A stepper motor stands on top of a printer's beam and drives a horizontal ball screw through mitre gears. Its own shaft is too short to reach them. Design the piece that lengthens it.

Heights are from the point where both axes cross.
- Mitre gear: module 0.8, 20 teeth, bore 6, from 5.9 to 16, with an M3 set screw at 12.5. The middle of its teeth is 6.7 from the axis, at height 6.7.
- Two shims, 1 mm each and 6.1 inside, lie on the gear.
- Ball bearing 686, bore 6, from 18 to 23; its inner ring is 8.2 across.
- Motor shaft: 5 mm with a flat, its tip at 43. The motor's pilot ends at 65.
- Above the bearing the shaft passes a 10.8 mm hole. A key can come in from the side at 51.

It turns at 300 rpm and carries up to 0.5 N m, both ways. The bearing sets its height. Sixty a year.

Everything here is round and on one axis, so it's a lathe part, in free-cutting 303 that needs no coating on its fits.

The lower end is 5.98 across, a slip fit in gear, shims and bearing. Where the gear's flat narrows it to 5.49, 0.5 N m gives about 16 x 500 / (π x 5.49³) = 15 MPa of shear. The gear hangs below the bearing, so its tooth force bends the shaft more: 500 / 6.7 = 75 N, 14 mm below the bearing's middle, gives 32 x 75 x 14 / (π x 5.98³) = 50 MPa there. With the 12 MPa of shear at that place it comes to √(50² + 3 x 12²) = 54 MPa, and 303 yields at over 200. An 8 mm shoulder at 23 rests on the bearing's inner ring and stays off the outer one. Above it the shaft widens to 10, which runs in the 10.8 hole.

A reamed 5.02 mm bore from the top takes 15 mm of the motor's shaft and keeps both in line. One M2.5 set screw at 51 bears on the motor's flat. A flat on the lower end, 2.5 from the axis, does the same for the gear's screw, so its burr can't lock the gear on. The top ends at 58, 7 below the motor's pilot.

CAD program (CadQuery, mm):

```python
"""Drive shaft. Lengthens the X motor's shaft down to the mitre gear."""

import cadquery as cq

SLIP = 0.02
POINT = 0.3  # height of a 118 degree drill point, per mm of diameter

shaft_flat = 2.5
mitre_back = 16
shaft_z = (6, 23, 24, 58)
shaft_d = (5.98, 8, 10)
shaft_bore = 16
shaft_screw_z = 51
shaft_screw_d = 2.5

(tip, shoulder, collar, top), (r0, r1, r2) = shaft_z, (d / 2 for d in shaft_d)
bore_d, bore_end = 5 + SLIP, top - shaft_bore - 1

shaft = (
    cq.Workplane("XZ")
    .polyline([
        (0, tip), (r0 - 0.4, tip), (r0, tip + 0.4), (r0, shoulder), (r1, shoulder), (r1, collar),
        (r2, collar + 1), (r2, top - 0.4), (r2 - 0.4, top), (0, top),
    ])
    .close()
    .revolve(360, (0, 0, 0), (0, 1, 0))
)

# blind bore that ends in the drill's point
bore = (
    cq.Workplane("XZ")
    .polyline([(0, top), (bore_d / 2, top), (bore_d / 2, bore_end), (0, bore_end - POINT * bore_d)])
    .close()
    .revolve(360, (0, 0, 0), (0, 1, 0))
)

# flat for the gear's set screw
flat = (
    cq.Workplane("XY")
    .box(2 * r1, r1 - shaft_flat, mitre_back - tip, centered=(True, False, False))
    .translate((0, -r1, tip))
)

# tapped hole for the shaft's set screw, through to the bore
screw_hole = cq.Workplane("XZ", origin=(0, r2, shaft_screw_z)).circle(shaft_screw_d / 2).extrude(4)

result = shaft.cut(bore).cut(flat).cut(screw_hole)
```
